Four wheels carry and drive the two link tracks of a 460 g toy robot, 400,000 wheels a year. The links have a 12 mm pitch and rounded hinge tongues of 1.6 mm radius. The inner cheeks that guide the wheel are 7.6 mm apart, and the links' walls reach 3.6 mm inside the hinge line. The axle stands 24 mm above the floor, and the tread lies 4.6 mm outside the hinge line, on a plate whose inner face lies 1.8 mm outside it. The wheel sits on a cross axle, 4.78 mm across with 1.83 mm arms, between blocks at 8 mm pitch. On its outer side a 25.2 mm cap starts 5.6 mm from the wheel's mid-plane, and the cap's 7.4 mm hub 4.1 mm from it. A track pulls with up to 3.9 N on dusty indoor floors.

Axle height less tread leaves 19.4 mm for the pitch radius, and with 12 mm links that is exactly ten teeth: 6 / sin 18°.

The teeth are 6.6 mm wide, so they run between the cheeks with 0.5 mm on each side. Their notches have a 2.1 mm radius and take the 1.6 mm tongues loosely, which suits dust and a slack track.

The rim is 28.8 mm across and 15 mm wide. It stays about 0.5 mm under the links' walls, and its bore of about 26 mm lets the cap reach inside.

ABS is strong enough for 3.9 N. To avoid sink marks the teeth are cored from both faces, leaving walls of 1.2 mm on a 1.6 mm web. Without draft these cores would drag in the mould over their 2.5 mm depth, so they taper by 1°, which leaves the walls 1.1 mm thick at their edges. The hub is 7.8 mm long and grips the axle in a cross hole. Four pin holes, 8 mm from the centre, fit the block grid. The injection mould parts through the middle.

CAD program (CadQuery, mm):

```python
"""Sprocket."""

import math
import cadquery as cq

U = 8.0  # hole pitch
PLAY = 0.2  # between neighbouring blocks
THICK = U - PLAY  # a beam, along its holes
HOLE = 4.9  # the system's pin hole
SEAT = 3.1  # middle of a hole to the floor of its counterbore
AXLE = 4.78  # the system's cross axle
AXLE_ARM = 1.83
GRIP = 0.02  # a cross hole's land is so much smaller than the axle it holds: 10 to 15 N by hand
DRAFT = 0.6
SLOPE = math.tan(math.radians(DRAFT))
LINK_PITCH = 12.0
LINK_CHEEK = (3.8, 5.1)
SPROCKET_TEETH, SPROCKET_RIM, WHEEL_TOOTH = 10, 14.4, 5.5


def turned(*points):
    """A body of revolution about Z, from (radius, z) points."""
    return cq.Workplane("XZ").polyline(points).close().revolve(360, (0, 0, 0), (0, 1, 0))


def axle_socket(deep, grip_at):
    """A cross hole that opens at z = 0 and narrows toward +Z; from grip_at on it grips the axle on a parallel land."""
    flare, r = (grip_at + 0.3) * SLOPE, (AXLE - GRIP) / 2
    arm = (
        cq.Workplane("XY", origin=(0, 0, -0.3))
        .rect(AXLE + 2, AXLE_ARM - GRIP + 2 * flare)
        .extrude(deep + 0.3, taper=DRAFT)
        .union(cq.Workplane("XY").rect(AXLE + 2, AXLE_ARM - GRIP).extrude(deep))
    )
    return arm.union(arm.rotate((0, 0, 0), (0, 0, 1), 90)).intersect(
        turned((0, -0.3), (r + flare, -0.3), (r, grip_at), (r, deep + 1), (0, deep + 1))
    )


def axle_hole(long=THICK, land=1.0):
    """The system's cross hole through one layer, along Z, with its land."""
    socket = axle_socket(long / 2, long / 2 - land).translate((0, 0, -long / 2))
    return socket.union(socket.mirror("XY"))


def notched_disc(tip, pitch_r, count, notch, flare=30):
    """A disc with round-bottomed notches that open outward; one lies on +Y."""
    reach = (tip - pitch_r + notch) * 1.5
    c, s = math.cos(math.radians(flare)), math.sin(math.radians(flare))
    side = (-s * notch, c * notch)
    far = (side[0] + c * reach, side[1] + s * reach)
    gap = (
        cq.Workplane("XY")
        .moveTo(*side)
        .threePointArc((-notch, 0), (side[0], -side[1]))
        .lineTo(far[0], -far[1])
        .lineTo(*far)
        .close()
        .val()
    )
    places = [
        cq.Location((0, 0, 0), (0, 0, 1), 90 + i * 360 / count) * cq.Location((pitch_r, 0, 0))
        for i in range(count)
    ]
    return cq.Sketch().circle(tip).push(places).face(gap, mode="s").reset().clean()


def round_of_four(radius):
    return [(radius, 0), (0, radius), (-radius, 0), (0, -radius)]


teeth = SPROCKET_TEETH
rim = SPROCKET_RIM
tooth = 2 * LINK_CHEEK[0] - 1
holes = round_of_four(U)

pitch_r = LINK_PITCH / 2 / math.sin(math.pi / teeth)
tip, notch, half, web, wall = rim + WHEEL_TOOTH, 2.1, 7.5, 0.8, 1.2
side = [(rim - 0.13, half - 0.3), (rim - 0.43, half), (rim - 1.0, half), (rim - 1.3, half - 0.3), (rim - 1.44, web), (3.45, web), (3.38, THICK / 2), (0, THICK / 2)]
boss = [(3.9, web), (3.82, THICK / 2), (3.1, THICK / 2), (3.08, SEAT), (HOLE / 2 + 0.06, SEAT)]

toothed = (
    cq.Workplane("XY")
    .placeSketch(notched_disc(tip, pitch_r, teeth, notch))
    .extrude(tooth / 2, taper=1)
)
# The cores narrow from the teeth's faces to the web, so that they leave the mould
core = (
    cq.Workplane("XY", origin=(0, 0, -tooth / 2))
    .placeSketch(notched_disc(tip - wall, pitch_r, teeth, notch + wall))
    .extrude(tooth / 2 - web, taper=1)
)
wheel = (
    toothed.union(toothed.mirror("XY"))
    .cut(core)
    .cut(core.mirror("XY"))
    .union(turned(*[(r, -z) for r, z in side[::-1]], (rim, 0), *side))
    .cut(cq.Workplane("XY").pushPoints(holes).circle(3.3).extrude(U / 2, both=True))
)
ring = turned(*[(r, -z) for r, z in boss[::-1]], *boss, (HOLE / 2, 0))
for x, y in holes:
    wheel = wheel.union(ring.translate((x, y, 0)))
wheel = wheel.cut(axle_hole())

result = wheel
```
